A pool cleaner's handle swings 93 degrees each way from upright and must stay where it is put. Each leg turns on a pin through a plastic wall. This piece sits on the pin's inner end, turns with it, keeps it in the wall and loads a friction washer.

- Rubber washer between wall and keeper: 27 outside, 15 bore, 3 thick, to be squeezed by 15 to 20%.
- Pin: 14 across. From 2.45 beyond the wall's inner face, its last 5 mm have two flats 10 apart, and the steps at the flats form a stop. The wall leans 1 degree for its mould, its top toward the keeper; the 2.45 is measured at the pin's axis.
- An M5 screw runs through the pin; its lock nut, 8 across flats, tightens against the keeper.
- Lifting the machine tilts the pin with 5.1 N m.
- Always wet, chlorinated.
- 40,000 a year.

The pin's own step sets the squeeze, not the fitter's wrench. The keeper's face stops there, 2.45 mm from the wall, so the 3 mm washer is pressed by 18% however tight the nut is. That is the mean, and it lies within the 15 to 20%; the edges don't. The wall's lean changes the gap by 0.24 mm at the washer's rim, so the squeeze runs from about 10% at the bottom to 26% at the top. The keeper turns, so it can't make up for the lean; the wall must change. Over the 30 mm of height behind the washer its inner face may lean only 0.2 degrees, still 2.45 mm away at the axis, and the mould is polished there along the draw. The gap then changes by 0.05 mm at the rim, and the squeeze runs from 16.8 to 19.9%.

A 28 mm disc, 3 mm thick, covers the whole washer and spreads the load when the pin tries to tilt. Behind it an 18.6 mm boss houses a socket with flats 10.3 mm apart, so the keeper turns with the pin and the nut isn't worked loose. The socket is 5.4 mm deep for the pin's 5 mm, so the pin never bottoms. A floor of 2.8 mm remains under the nut, with a 5.4 mm hole for the screw.

Acetal is stiff and holds these sizes under water. The shape is injection moulded in a simple two-plate tool, gated at the rim.

The model, in CadQuery:

```python
"""Pivot keeper. Holds the pin in the wall and squeezes the friction washer by 18%.

z = 0 is the face that presses on the washer, 2.45 from the wall's inner face; the wall lies toward +z.
"""

import math
import cadquery as cq

DRAFT = 1.0
JOURNAL_D = 14


def slope(degrees):
    return math.tan(math.radians(degrees))


def cone(start, end, d, draft):
    """A boss or hole down the z axis, d across at its start; it narrows toward its end by the draft."""
    length = start - end
    solid = cq.Solid.makeCone(
        d / 2, d / 2 - length * slope(draft), length, cq.Vector(0, 0, start), cq.Vector(0, 0, -1)
    )
    return cq.Workplane(obj=solid)


narrowing = 2 * (1 + 5.4) * slope(DRAFT)
flats = (
    cq.Workplane("XY", origin=(0, 0, 1))
    .rect(20, 10.3)
    .workplane(offset=-6.4)
    .rect(20 - narrowing, 10.3 - narrowing)
    .loft(ruled=True)
)
socket = cone(1, -5.4, JOURNAL_D + 0.2, DRAFT).intersect(flats)

keeper = (
    cq.Workplane("XY")
    .circle(14)
    .extrude(-3)
    .union(cone(-3, -8.2, 18.6, DRAFT))
    .cut(socket)
    .cut(cq.Workplane("XY").circle(5.4 / 2).extrude(-9))
)

result = keeper
```
